A power converter of about 38 kg is built on this panel at the bench, then lowered into its cabinet; with the panel itself, about 48 kg hang from the hoist. Origin: front face, cabinet centreline, middle of the power modules.

The panel stands on a shelf at y -327, under a roof at 387. Side rails offer seats at x ±335, with M6 threads at y -265 and 285, 23 mm in front of the face; the welded frame needs 3 mm of play in width. Three heat sinks at x -232, -70 and 92, y -30, have finned cores of 124 x 200 mm that must reach the air behind, and screws at 146 x 170. Capacitors of 116 mm pass through at the same x, y 150. M10 insulators stand at the same x, y -215, and at (195, 75) and (285, 170). Lighter devices take M4 screws. Cable tie mounts snap into 4.8 mm holes, and the fans' lead passes to the back through a 20 mm hole at (-304, 264). The panel must be earthed. 300 a year.

One sheet has to carry the load, divide the cooling air from the electrics and locate every terminal. Galvanised steel of 3.04 mm does it: M4 threads get four turns in it, and bare zinc gives the earth lead contact.

The openings and the insulators' holes are laser-cut in one set-up, so the terminals line up; the M4 threads are drilled and tapped in a jig after folding. The heat sinks' windows are 126 x 202 mm and the capacitors' holes 118, which leaves 1 mm round each. Clinch nuts on the back take the heat sinks' M5 screws.

Both sides are folded forward by 41 mm. The folds stiffen the sheet and carry the fixing slots. The panel is 667 mm wide, 3 mm less than the bay: it sits against the right rails, and shims fill the left. The slots are 12 mm high, so the weight rests on the shelf and not on the screws. Two 20 mm holes near the top take the hoist.

The part in build123d (millimetres):

```python
"""Converter panel."""

from build123d import *

MEDIUM = 1.9
PLATE = 3.04
CLEAR = {3: 3.4, 4: 4.5, 5: 5.5, 6: 6.6, 8: 9, 10: 11, 12: 13.5, 16: 17.5}
CLINCH = {3: (4.2, 6.3, 1.5), 4: (5.4, 7.9, 2), 5: (6.4, 8.7, 2), 6: (8.7, 11, 4)}  # clinch nuts: shank, across, high
PANEL_HOLE = 7.5  # M6 with play for the welded frame
TUBE = 38.1
HALF = 374.5
INNER = HALF - TUBE
SHELF_RAIL = 1150
MOUNT_Z = (1215, 1765)
NUT_HEAD = 1.5
BAY = INNER - NUT_HEAD
CONVERTER_FIX = (152,)
SHELF_Z = SHELF_RAIL + NUT_HEAD
CONVERTER_EARTH = (290, 318)
CONVERTER_Y, CONVERTER_Z, CONVERTER_HIGH, CONVERTER_PLAY, CONVERTER_SLOT = 175, 1480, 382, 3, 12
CONVERTER_LOW = SHELF_Z + MEDIUM - CONVERTER_Z
PHASE_MID, PHASE_PITCH = -70, 162
PHASES = [PHASE_MID + k * PHASE_PITCH for k in (-1, 0, 1)]
SINK_L = 200
SINK_Y = -30
SINK_CORE = 124
SINK_SCREWS = (146, 170)
CAN_D = 116
CAN_Y = 150
DUCT_SCREW_X = 252
DUCT_SCREW_Y = (-290, -150)
BRACKET_SCREW_Y = (-25, 25)
PLUS_TAB_Y, MINUS_TAB_Y, DC_SENSOR_Y = 75, 170, -100
PHASE_SENSOR_Y = -160
PHASE_POST_Y = -215
SENSOR_EARS = 74
BLEED_AT = (-258, 302)
RESISTOR_HOLES = [(-18.5, -17.5), (18.5, 17.5)]
LIFTING_HOLE, LIFTING_HOLES = 20, [(x, CONVERTER_HIGH - 30) for x in (-280, 280)]
LOOM_TIES, DROP_TIES = [(x, -298) for x in (205, 75, -87, -249)], [*[(x + 48, -245) for x in PHASES], (310, -225)]
RUN_DOWN_AT = (72, 314)
RUN_DOWN_OVER = 374
CONVERTER_TRUNK_AT = (128, 239)
LINK_TIES, SUPPLY_TIES = [(x, RUN_DOWN_OVER) for x in (60, 120)], [(-140, RUN_DOWN_OVER), (-250, RUN_DOWN_OVER), (-318, 320)]
FEED_TIES, BRAKE_TIES = [(x, CONVERTER_TRUNK_AT[1]) for x in (-70, -160, -294)], (110, -20, -150, -215)
FAN_LEAD_HOLE, FAN_TIES = (-304, 264), [(x, 261) for x in (-235, -170, -130, 30, 190)]
RUN_DOWN_SCREWS = (-175, 0, 175)
BRAKE_GROMMET = (234, 140)
GEAR_AT = (240, -145, 1490)
POLE = 45
TRUNK_SCREWS = (-100, 100)
TIE_HOLE = 4.8
ORIGIN = [(0, 0)]
UP = (Align.CENTER, Align.CENTER, Align.MIN)


def grid(dx, dy, nx=2, ny=2, at=(0, 0)):
    return [(at[0] + (i - (nx - 1) / 2) * dx, at[1] + (j - (ny - 1) / 2) * dy) for i in range(nx) for j in range(ny)]


def rod(d, z0, z1, at=ORIGIN, on=Location(), mode=Mode.ADD):
    with Locations(*[on * Pos(x, y, min(z0, z1)) for x, y in at]):
        Cylinder(d / 2, abs(z1 - z0), align=UP, mode=mode)


def bore(d, z0, z1, at=ORIGIN, on=Location()):
    rod(d, z0, z1, at, on, Mode.SUBTRACT)


def slab(w, h, z0, z1, at=ORIGIN, r=0, on=Location(), mode=Mode.ADD):
    with BuildSketch(Plane(on * Pos(0, 0, z0)), mode=Mode.PRIVATE) as outline:
        with Locations(*at):
            RectangleRounded(w, h, r) if r else Rectangle(w, h)
    extrude(outline.sketch, amount=z1 - z0, mode=mode)


def window(w, h, z0, z1, at=ORIGIN, r=0, on=Location()):
    slab(w, h, z0, z1, at, r, on, Mode.SUBTRACT)


def folded(plane, line, t, length, r=None):
    """Sheet bent at right angles. The metal lies left of the line, and as far to each side of the plane."""
    r = r or t
    near = [Vector(p) for p in line]
    ways = [(b - a).normalized() for a, b in zip(near, near[1:])]
    left = [Vector(-w.Y, w.X) * t for w in ways]
    far = [p + a + b for p, a, b in zip(near, [Vector(), *left], [*left, Vector()])]
    with BuildSketch(plane.offset(-length / 2), mode=Mode.PRIVATE) as section:
        Polygon(*near, *far[::-1], align=None)
        for k in range(1, len(line) - 1):
            outside, inside = (near[k], far[k]) if ways[k - 1].cross(ways[k]).Z > 0 else (far[k], near[k])
            fillet(section.vertices().sort_by_distance(inside)[0], r)
            fillet(section.vertices().sort_by_distance(outside)[0], r + t)
    extrude(section.sketch, amount=length, dir=plane.z_dir)


PLUS_TAB, MINUS_TAB = (GEAR_AT[0] - POLE, PLUS_TAB_Y), (GEAR_AT[0] + POLE, MINUS_TAB_Y)
CANS = [(x, CAN_Y) for x in PHASES]
PHASE_POSTS = [(x, PHASE_POST_Y) for x in PHASES]
CURRENT_SENSORS = [(x, PHASE_SENSOR_Y) for x in PHASES] + [(MINUS_TAB[0], DC_SENSOR_Y)]
DUCT_SCREWS = [(side * DUCT_SCREW_X, y) for side in (-1, 1) for y in DUCT_SCREW_Y]
BRACKET_SCREWS = [(side * DUCT_SCREW_X, y) for side in (-1, 1) for y in BRACKET_SCREW_Y]
SINK_NUTS = [p for x in PHASES for p in grid(*SINK_SCREWS, at=(x, SINK_Y))]
BLEED = Pos(BLEED_AT) * Rot(0, 0, 90)

left = CONVERTER_PLAY - BAY
with BuildPart() as panel:
    folded(Plane.XZ.offset(-(CONVERTER_LOW + CONVERTER_HIGH) / 2), [(left, 38), (left, -PLATE), (BAY, -PLATE), (BAY, 38)], PLATE, CONVERTER_HIGH - CONVERTER_LOW)
    window(SINK_CORE + 2, SINK_L + 2, -PLATE, 0, [(x, SINK_Y) for x in PHASES], r=1.5)
    bore(CAN_D + 2, -PLATE, 0, CANS)
    bore(LIFTING_HOLE, -PLATE, 0, [*LIFTING_HOLES, FAN_LEAD_HOLE])
    bore(TIE_HOLE, -PLATE, 0, LOOM_TIES + DROP_TIES + LINK_TIES + SUPPLY_TIES + FEED_TIES + FAN_TIES + [(BRAKE_GROMMET[0], y) for y in BRAKE_TIES])
    bore(CLEAR[10], -PLATE, 0, [*PHASE_POSTS, PLUS_TAB, MINUS_TAB])
    bore(CLINCH[5][0], -PLATE, 0, SINK_NUTS)
    bore(CLEAR[8], -PLATE, 0, [CONVERTER_EARTH])
    bore(4, -PLATE, 0, [p for at in CURRENT_SENSORS for p in grid(SENSOR_EARS, 0, 2, 1, at)])
    bore(4, -PLATE, 0, DUCT_SCREWS, Pos(PHASE_MID, 0))
    bore(4, -PLATE, 0, BRACKET_SCREWS, Pos(PHASE_MID, CAN_Y))
    bore(4, -PLATE, 0, RESISTOR_HOLES, BLEED)
    bore(4, -PLATE, 0, [(x, 0) for x in RUN_DOWN_SCREWS], Pos(RUN_DOWN_AT))
    bore(4, -PLATE, 0, [(x, 0) for x in TRUNK_SCREWS], Pos(CONVERTER_TRUNK_AT))
    with BuildSketch(Plane.YZ):
        with Locations(*[(z - CONVERTER_Z, CONVERTER_Y - CONVERTER_FIX[0]) for z in MOUNT_Z]):
            SlotOverall(CONVERTER_SLOT, PANEL_HOLE)
    extrude(amount=BAY, both=True, mode=Mode.SUBTRACT)

result = panel.part
```
